- A threaded port for the wall of a sealed, oil-filled transformer tank. One takes the drain valve, one the filler with its relief valve, one the level gauge.
- Each fitting has an M20 x 1.5 male thread 16 mm long and a 30 mm hexagon. It seals on a flat copper ring, 20 x 26 x 1.5 mm.
- The gauge's float, 17 mm in diameter, must pass through.
- The wall is 6.35 mm mild steel, flat at the port, with a 21 mm hole. The port sits on its outside and must be oil-tight for life.
- Pressure up to 0.35 bar, hot mineral oil, outdoors.
- 600 a year.

Welding makes the joint to the wall tight for life, so the socket is the same S235 steel as the tank. It is a plain turned ring, 34.9 mm outside and 22 mm long, tapped M20 x 1.5 right through.

With the copper ring in place, 14.5 mm of the fitting's thread enters. The 22 mm length keeps all of it inside the socket, clear of the wall. The through thread also lets the 17 mm float pass.

The outside diameter leaves a flat face about 33 mm across after its 1 mm chamfers, so the 26 mm sealing ring lies fully on it. The wall round the thread is about 7.5 mm, enough to take a fillet weld round the foot.

Both ends are alike, so the ring can't be welded on the wrong way round.

The model, in build123d:

```python
"""Oil socket."""

from build123d import *

IN = 25.4
SOCKET_D = 1.375 * IN
SOCKET_H = 22
SOCKET_THREAD = 20
STANDING = (Align.CENTER, Align.CENTER, Align.MIN)


def disc(d, z0, z1, mode=Mode.ADD):
    with Locations((0, 0, z0)):
        Cylinder(d / 2, z1 - z0, align=STANDING, mode=mode)


d = SOCKET_D
bore = SOCKET_THREAD
length = SOCKET_H
edge = 1

with BuildPart() as p:
    disc(d, 0, length)
    chamfer(p.edges().filter_by(GeomType.CIRCLE), edge)
    Hole(bore / 2)

result = p.part
```
